A canister 265 mm in diameter drops from a drone through an upright guide, and this is the guide's lower part, needed 200 times a year. On the canister's axis, with heights from the ground, the guide's upper ring is 274 mm outside and ends at 205 mm; four outer straps, 50 mm wide and a quarter turn apart, span 58 to 228 mm, with 3.2 mm holes 14.4 mm either side of their middles at 221 and 195 mm and 18 mm either side at 82 and 66 mm. A swinging canister may push the foot sideways with 65 N, and at least 40 mm must stay free below.

The guide needs a large, light, smooth cylinder. A strip of 5052 sheet, laser cut with all its holes and then rolled, gives that without tooling, and this alloy rolls without cracking.

- The bore is 274 mm, so it wraps the upper ring and overlaps it by 23 mm, from 205 to 228 mm. The canister keeps 4.5 mm a side to the sheet, less at the rivet heads.
- It reaches down to 50 mm above the ground.
- The sheet is 0.8 mm thick. The part weighs about 0.33 kg, and the straps stiffen it where the push arrives.
- The ends meet with a 0.4 mm gap in the middle of one strap, which bridges them. The seam then needs no weld in thin sheet, and the ring can close tightly on the one inside it.
- Thirty-two holes, eight under each strap, match the straps. The upper pairs also pass through the overlap.

The part in CadQuery (millimetres):

```python
"""Lower sleeve."""

import math
import cadquery as cq

SIDES = (1, -1)
SLEEVE_BORE = 272
SLEEVE_T = 1
LOWER_RING_T = 0.8
LOWER_RING_Z, RING_SEAM = (50, 228), 0.4
SEAM_RIVET_Z, HEAD_RIVET_Z, SEAM_RIVET_ANGLE, FOOT_RIVET_Z, FOOT_RIVET_ANGLE = 221, 195, 6, (66, 82), 7.5
SLEEVE_R = SLEEVE_BORE / 2


def sin(degrees):
    return math.sin(math.radians(degrees))


def cos(degrees):
    return math.cos(math.radians(degrees))


def polar(r, degrees):
    return r * cos(degrees), r * sin(degrees)


STRAP_ANGLES = (0, 90, 180, 270)


def rolled(r, t, zs, half_angle, holes):
    """A sheet rolled to the inner radius r about +x, with holes (degrees, height, size)."""
    sheet = (
        cq.Workplane("XZ")
        .polyline([(r, zs[0]), (r + t, zs[0]), (r + t, zs[1]), (r, zs[1])])
        .close()
        .revolve(2 * half_angle, (0, 0), (0, 1))
        .rotate((0, 0, 0), (0, 0, 1), -half_angle)
    )
    for degrees, z, d in holes:
        plane = cq.Plane(origin=(*polar(r - 1, degrees), z), xDir=(0, 0, 1), normal=(*polar(1, degrees), 0))
        sheet = sheet.cut(cq.Workplane(plane).circle(d / 2).extrude(t + 2))
    return sheet


RIVET_HOLE = 3.2
SEAM_HOLES = [(s * SEAM_RIVET_ANGLE, SEAM_RIVET_Z, RIVET_HOLE) for s in SIDES]
HEAD_HOLES = [(s * SEAM_RIVET_ANGLE, HEAD_RIVET_Z, RIVET_HOLE) for s in SIDES]
FOOT_HOLES = [(s * FOOT_RIVET_ANGLE, z, RIVET_HOLE) for s in SIDES for z in FOOT_RIVET_Z]


def round_sleeve(holes, angles=STRAP_ANGLES):
    """The holes of one strap at each of the angles, in a ring whose seam lies under the strap at 180 degrees."""
    return [((a + degrees + 180) % 360 - 180, z, d) for a in angles for degrees, z, d in holes]


def half_arc(width, r):
    return math.degrees(width / 2 / r)


result = rolled(
    SLEEVE_R + SLEEVE_T,
    LOWER_RING_T,
    LOWER_RING_Z,
    180 - half_arc(RING_SEAM, SLEEVE_R),
    round_sleeve(SEAM_HOLES + HEAD_HOLES + FOOT_HOLES),
)
```
